I need the rear shell of a robot's ball head, gloss white, removable by sliding it backwards. Origin at the ball's centre, y to the rear, z up.

It meets the front shell at y = 0 and continues its outside: a 250 mm ball with half an ear each side. Each ear is round about a line parallel to x, 8 mm below centre: a cone of radius 86 at x = 70 and 50 at x = 150, a dome of radius 240 peaking at x = 135, rim rounded 22, root 8. Lips from the front shell reach inside, up to 122.3 mm radius in the ball and to 2.7 mm below the outer face in the ears.

Below, a 24 mm neck swings from 3 degrees forward to 29 back, carrying a shield of 122 mm radius. No finger may be sheared there. Behind, a cap starts at y = 90.6, and a ring with a 168.6 mm step centres your opening.

Hands lean on it with 100 N. 150 a year; little money for tools.

A deep, open half ball suits vacuum forming, which needs one cheap tool where an injection mould would never pay at 150 a year. I form ABS sheet of 4.5 mm, which thins to about 2.5 mm as it draws. The wall can vary by more than 0.2 mm, so the tool is a male one and shapes the inside. That leaves 0.2 mm over the lips and 0.5 over the shield, and the outside is sanded flush with the front shell before painting.

The edge stops 0.09 mm short of y = 0, half of the seam. At the rear I trim at y = 90. The wall's inner edge is only 166 mm across there, so it is routed out to 169, in which the ring's step centres with 0.2 mm of play.

The neck's slot is 27 mm wide, 1.5 mm clear on each side, and runs 71 mm back from the seam. A blunt end 2.5 mm thick would shear a finger against the shield, so the wall runs out on a shallow ramp to a 0.4 mm edge, which lifts the finger off. Routing makes this after forming. Then the outside is painted.

CAD program (build123d, mm):

```python
"""Head back. Slides over the lips of the front half, and is screwed to the head's frame by the ring in its hatch."""

import functools
import math
from build123d import *

LEAN = 8  # at tilt 0 the face leans back, to look up at the child
TILT_DOWN, TILT_UP = 10, 20
TILT_OVERRUN = 1
SEAM = 0.18
BALL_R, FACE_Y = 125, 100
FACE_W, FACE_H, BOW_TOP, BOW_SIDE, FACE_CORNER = 225, 177, 225, 160, 58
RIM_W, RIM_H, RIM_OUTER_R, RIM_INNER_R, RIM_ROOT_R, RIM_SLOPE = 8, 3.5, 4.7, 2.8, 2, 20
VISOR_BLEND, VISOR_DRAFT = 20, 1.2
EAR_X, EAR_DROP, EAR_CROWN, EAR_EDGE, EAR_BLEND = 135, 8, 240, 22, 8
EAR_FLANK = ((70, 86), (150, 50))  # x, radius
HEAD_WALL = 2.5
SLOT_W, SLOT_LAND = 27, 0.4  # the slot for the neck, and the edge that its ramp runs out to
HATCH_Y = 90
HATCH_D = 169
LEDGE_Y = FACE_Y - RIM_H
RAMP_R = math.sqrt((BALL_R - HEAD_WALL) ** 2 - (SLOT_W / 2) ** 2) + SLOT_LAND
RAMP_REACH = math.sqrt(BALL_R ** 2 - RAMP_R ** 2)
SLOT_ANGLES = (TILT_DOWN + TILT_OVERRUN - LEAN, TILT_UP + TILT_OVERRUN + LEAN)  # how far the neck swings in the head, forward and back
SLOT_FRONT, SLOT_BACK = (RAMP_R * math.sin(a) + SLOT_W / 2 * math.cos(a) for a in map(math.radians, SLOT_ANGLES))


def front(y):
    """The plane that looks forward, y in front of the origin."""
    return Plane.XZ.offset(y)


def back(y):
    """The plane that looks backward, y behind the origin."""
    return Plane(origin=(0, y, 0), x_dir=(-1, 0, 0), z_dir=(0, 1, 0))


@functools.cache
def face_outline(grow):
    """Four bows with round corners, grown from the edge of the face's recess."""
    w, h = FACE_W / 2, FACE_H / 2
    with BuildSketch() as sketch:
        with Locations((0, h - BOW_TOP)):
            Circle(BOW_TOP + grow)
        for place, bow in ((Pos(0, BOW_TOP - h), BOW_TOP), (Pos(w - BOW_SIDE, 0) * Rot(0, 0, 180), BOW_SIDE), (Pos(BOW_SIDE - w, 0), BOW_SIDE)):
            with Locations(place):
                Circle(bow + grow, mode=Mode.INTERSECT)
        fillet(sketch.vertices(), FACE_CORNER + grow)
    return sketch.sketch


@functools.cache
def ear_form(inset):
    """One ear on +x, about its own axis."""
    (x0, r0), (x1, r1) = EAR_FLANK
    slant = inset * math.hypot(x1 - x0, r1 - r0) / (x1 - x0)
    with BuildPart() as ear:
        with BuildSketch() as profile:
            with Locations(Pos(EAR_X - EAR_CROWN, 0) * Rot(0, 0, 180)):
                Circle(EAR_CROWN - inset)
            Polygon((x0, slant - r0), (x1, slant - r1), (x1, r1 - slant), (x0, r0 - slant), align=None, mode=Mode.INTERSECT)
            fillet(profile.vertices().group_by(Axis.X)[-1], EAR_EDGE - inset)
            split(bisect_by=Plane.XZ, keep=Keep.BOTTOM)
        revolve(axis=Axis.X)
    return ear.part


@functools.cache
def head_form(inset):
    """The ball with its visor, the recess for the faceplate and both ears, inset from the outer face."""
    with BuildPart() as visor:
        with BuildSketch(front(FACE_Y - inset)):
            add(face_outline(RIM_W - inset))
        extrude(amount=-(FACE_Y - inset - 2), taper=-VISOR_DRAFT)
        fillet(visor.faces().sort_by(Axis.Y)[0].edges(), RIM_OUTER_R - inset)
        with BuildSketch(front(LEDGE_Y - inset)):
            add(face_outline(inset * math.tan(math.radians(45 - RIM_SLOPE / 2))))
        extrude(amount=RIM_H + 1, taper=-RIM_SLOPE, mode=Mode.SUBTRACT)
        fillet(visor.faces().filter_by(Plane.XZ).sort_by(Axis.Y)[0].inner_wires()[0].edges(), RIM_INNER_R - inset)
        fillet(visor.faces().filter_by(Plane.XZ).sort_by(Axis.Y)[1].edges(), RIM_ROOT_R + inset)
    with BuildPart() as part:
        Sphere(BALL_R - inset, rotation=(90, 0, 90))
        split(bisect_by=front(FACE_Y - 10), keep=Keep.BOTTOM)
        add(visor.part)
        fillet([e for e in part.edges(Select.NEW) if e.center().Y > 12 - FACE_Y], VISOR_BLEND + inset)
        with Locations(Pos(0, 0, -EAR_DROP), Pos(0, 0, -EAR_DROP) * Rot(0, 180, 0)):
            add(ear_form(inset))
        fillet(part.edges(Select.NEW), EAR_BLEND + inset)
    return part.part


@functools.cache
def head_back_form(inset):
    with BuildPart() as part:
        add(head_form(inset))
        split(bisect_by=front(-SEAM / 2), keep=Keep.BOTTOM)
    return part.part


def neck_slot():
    """The slot under the ball with its ramp. The wall runs out to it at 6 to 12 degrees and lifts a finger off the shield."""
    ends = [Rot(0, 0, a) for a in (-SLOT_ANGLES[0], SLOT_ANGLES[1])]
    with BuildPart() as part:
        with BuildSketch(Plane.YZ):
            with BuildLine():
                fore, aft = ([(end * Pos(*p)).position for p in ((0, -RAMP_R), (way * (RAMP_REACH + 2), -RAMP_R), (way * (RAMP_REACH + 2), -BALL_R - 20))] for end, way in zip(ends, (-1, 1)))
                Polyline(*fore, *aft[::-1])
                RadiusArc(aft[0], fore[0], RAMP_R)
            make_face()
        extrude(amount=RAMP_REACH + 2, both=True)
        with BuildSketch():
            with Locations((0, (SLOT_BACK - SLOT_FRONT) / 2)):
                SlotOverall(SLOT_FRONT + SLOT_BACK, SLOT_W, rotation=90)
        extrude(amount=-BALL_R - 1)
    return part.part


with BuildPart() as part:
    add(head_back_form(0))
    add(head_back_form(HEAD_WALL), mode=Mode.SUBTRACT)
    add(neck_slot(), mode=Mode.SUBTRACT)
    split(bisect_by=back(HATCH_Y), keep=Keep.BOTTOM)
    with BuildSketch(back(HATCH_Y)):
        Circle(HATCH_D / 2)
    extrude(amount=-5, mode=Mode.SUBTRACT)

result = part.part
```
